One side wall of a robot's shoulder, carrying the drive that lifts the arm. Datum: outer face z = 0, base top y = 0, shoulder axis at (-25, 55).

- Drive inside: 67 mm body, front at z = -4, ten M3 threads on 61 mm every 30°, none straight above or below the axis. Above, a 3 mm pin stands 3.5 mm proud.
- Seal 48 x 4 mm.
- Base: M4 screws from below at x = ±32, 3 mm dowels at x = ±39.5, all at z = -8.5.
- A 0.8 mm cover wraps the housing, flush, from z = -3.5 inward: walls x = ±45, rear corner R6 about (39, 37), drum R37 on the axis, front throat R12. Its M2.5 screws enter at y = 10, z = -10.5.
- A cheek turns 0.5 mm outside. Its buffers, radius 25.5 to 34 and 9 mm high, need a 20° stop below the axis, for 45 N m.
- 3 mm gauge pin at (-46.6, 76.6).
- 20 yearly.

The drive's 45 N m has to reach the base through two feet. With screws 64 mm apart that is about 700 N on one M4, which 7 mm of thread in 6061-T6 carries.

I mill the plate 5.5 mm thick. The web over the drive is 4 mm, enough for countersunk heads and a pin hole that is not reamed through. Behind it a 1.5 mm deep pilot centres the drive. The feet are thicker, 14 mm, to take the threads and dowels from below and the cover's screws from the side.

A 3.5 mm rim stands 0.8 mm above a ledge, so the cover lies flush.

The stop is a lug in one piece with the plate, 9.5 mm high to span the gap and the buffers' full height. It takes 45 / 0.02975 = 1,510 N about 5 mm above its root: 49 MPa on 8.5 x 10.4 mm.

Seats are bored in one set-up; the feet are tapped in a jig.

The model, in CadQuery:

```python
"""Shoulder drive plate. With the stop's lug under the axis."""

from math import asin, atan2, cos, hypot, radians, sin, sqrt
import cadquery as cq

PITCH = {1.6: 0.35, 2: 0.4, 2.5: 0.45, 3: 0.5, 4: 0.7, 5: 0.8, 6: 1}
CLEAR = {1.6: 1.8, 2: 2.4, 2.5: 2.9, 3: 3.4, 4: 4.5, 5: 5.5, 6: 6.6}
SUNK = 2.24  # ISO 10642 head, in diameters
DOWEL, DOWEL_LENGTH = 3, 8
LEAD = 0.3  # lead-in chamfers
REAMED = 0.15  # what a reamer takes out
GAP = 0.5  # between links that turn on each other

LIP = 4
CLOCK_PIN, CLOCK_PROUD = (3, 8), 4.5  # hardened, half in the plate and half in the gear housing, it clocks and locks the cartridge
DRIVE_D, MOUNT_PCD, SCREW, SCREWS = 67, 61, 3, 12
SEAL = (38, 48)  # bore, outside

# A wedge-shaped lug, cut from the drive's plate, that runs in a groove between two bonded polyurethane blocks.
STOP_INNER = 25  # radius of the groove
STOP_LUG = 20  # degrees that it takes up
STOP_BLOCK = (8.5, 8, 9)  # across the groove, along it, and high
BLOCK_PLAY = 0.5
ZERO_HOLE = 3
PITCH_ZERO = 45  # degrees from the next link, on the cartridge's screw circle

CORNER = 3  # rounds the plate's outer edge, as it does bands and shell heads
HALF = 90 / 2
AHEAD = 25  # the axis, ahead of the link below
HEIGHT = 55
DRUM = 37
BACK_WALL = 37
POSE = -90
PLATE_RIM = 3.5  # of a side plate, beside the wrap cover
PLATE = 5.5
PLATE_FOOT, FOOT_LENGTH, FOOT_MIDDLE, FOOT_SCREW, FOOT_PIN = 14, 20, 8.5, 13, 5.5
WRAP, WRAP_SCREW_HEIGHT, WRAP_SCREW_INSET, THROAT, ROOF_CORNER = 0.8, 10, 10.5, 12, 6


def tangent_runs(wheels):
    """Start, end and heading of the straight runs of a line laid anticlockwise round circles (x, y, r); r < 0 is a hollow."""
    runs = []
    for (x0, y0, r0), (x1, y1, r1) in zip(wheels, wheels[1:] + wheels[:1]):
        way = atan2(y1 - y0, x1 - x0) - asin((r1 - r0) / hypot(x1 - x0, y1 - y0))
        runs.append(((x0 + r0 * sin(way), y0 - r0 * cos(way)), (x1 + r1 * sin(way), y1 - r1 * cos(way)), way))
    return runs


def outline(wheels, z):
    """The closed line round those circles, at that height."""
    runs = tangent_runs(wheels)
    line = cq.Workplane("XY", origin=(0, 0, z)).moveTo(*runs[0][0])
    for (_, end, _), following, wheel in zip(runs, runs[1:] + runs[:1], wheels[1:] + wheels[:1]):
        line = line.lineTo(*end)
        if wheel[2]:
            line = line.tangentArcPoint(following[0], relative=False)
    return line.close()


def polar(radius, angle):
    return (radius * cos(radians(angle)), radius * sin(radians(angle)))


def circle(pcd, count, start=0):
    return [polar(pcd / 2, start + 360 * k / count) for k in range(count)]


def drilled(body, face, points, d, depth):
    """The face's normal points out of the body."""
    return body.copyWorkplane(face).pushPoints(points).hole(d, depth)


def tapped(body, face, points, m, depth):
    """A blind thread, with the tap drill's hole two pitches deeper."""
    body = drilled(body, face, points, m, depth)
    return drilled(body, face, points, m - PITCH[m], depth + 2 * PITCH[m])


def reamed(body, face, points, d, depth):
    body = drilled(body, face, points, d, depth)
    return drilled(body, face, points, d - REAMED, depth + 0.7)


def body_wheels(inset=0):
    """Side view of the housing: back wall, roof, drum, throat and front wall."""
    across = HALF + THROAT - AHEAD
    throat = HEIGHT - sqrt((DRUM + THROAT) ** 2 + 1.5 ** 2 - across ** 2)
    return [
        (HALF - inset, 0, 0),
        (HALF - ROOF_CORNER, BACK_WALL, ROOF_CORNER - inset),
        (-AHEAD, HEIGHT, DRUM - inset),
        (-HALF - THROAT, throat, -THROAT - inset),
        (inset - HALF, 0, 0),
    ]


# y is up, and z = 0 the outer face. The wrap cover lies on the ledge behind the rim.
ends = HALF - WRAP
plate = outline(body_wheels(), -PLATE_RIM).extrude(PLATE_RIM)
plate = plate.faces(">Z").edges("not <Y").fillet(CORNER)
plate = plate.union(outline(body_wheels(WRAP), -PLATE).extrude(PLATE - PLATE_RIM))

foot_x = (ends + HALF - FOOT_LENGTH) / 2
feet = (
    cq.Workplane("XY", origin=(0, PLATE_FOOT / 2, -PLATE_FOOT))
    .pushPoints([(-foot_x, 0), (foot_x, 0)])
    .rect(FOOT_LENGTH - WRAP, PLATE_FOOT)
    .extrude(PLATE_FOOT - PLATE)
)
plate = plate.union(feet)

sole = cq.Workplane("XZ", origin=(0, 0, -FOOT_MIDDLE))
plate = tapped(plate, sole, [(FOOT_SCREW - HALF, 0), (HALF - FOOT_SCREW, 0)], 4, 8.5)
plate = reamed(plate, sole, [(FOOT_PIN - HALF, 0), (HALF - FOOT_PIN, 0)], DOWEL, DOWEL_LENGTH / 2)
for side, s in (("ZY", -1), ("YZ", 1)):
    wall = cq.Workplane(side, origin=(s * ends, WRAP_SCREW_HEIGHT, -WRAP_SCREW_INSET))
    plate = tapped(plate, wall, [(0, 0)], 2.5, 6)

# the seal's bore, the cartridge's pilot, its screws and its clocking pin
bore, pilot = SEAL[1] / 2, DRIVE_D / 2
drive_seat = (
    cq.Workplane("XZ", origin=(-AHEAD, HEIGHT, 0))
    .polyline([
        (0, 0),
        (bore + LEAD, 0),
        (bore, -LEAD),
        (bore, -LIP),
        (pilot, -LIP),
        (pilot, LEAD - PLATE),
        (pilot + LEAD, -PLATE),
        (0, -PLATE),
    ])
    .close()
    .revolve(360, (0, 0), (0, 1))
)
plate = plate.cut(drive_seat)

axis = cq.Workplane("XY", origin=(-AHEAD, HEIGHT, 0))
mount_points = [(x, y) for x, y in circle(MOUNT_PCD, SCREWS) if abs(x) > 1]  # on y stand the clocking pin and the stop's lug
plate = plate.copyWorkplane(axis).pushPoints(mount_points).cskHole(CLEAR[SCREW], SUNK * SCREW, 90)

lip = cq.Workplane("YX", origin=(-AHEAD, HEIGHT + MOUNT_PCD / 2, -LIP))
plate = reamed(plate, lip, [(0, 0)], CLOCK_PIN[0], CLOCK_PIN[1] - CLOCK_PROUD)  # not reamed through, so the pin cannot walk out

lug_inner = STOP_INNER + BLOCK_PLAY
lug_outer = lug_inner + STOP_BLOCK[0]
low, high = 270 - STOP_LUG / 2, 270 + STOP_LUG / 2
stop_lug = (
    cq.Workplane("XY", origin=(-AHEAD, HEIGHT, 0))
    .moveTo(*polar(lug_inner, low))
    .lineTo(*polar(lug_outer, low))
    .threePointArc(polar(lug_outer, 270), polar(lug_outer, high))
    .lineTo(*polar(lug_inner, high))
    .threePointArc(polar(lug_inner, 270), polar(lug_inner, low))
    .close()
    .extrude(GAP + STOP_BLOCK[2])
)
plate = plate.union(stop_lug)

plate_zero = polar(MOUNT_PCD / 2, 90 - POSE - PITCH_ZERO)
plate = drilled(plate, axis, [plate_zero], ZERO_HOLE, PLATE)

result = plate
```
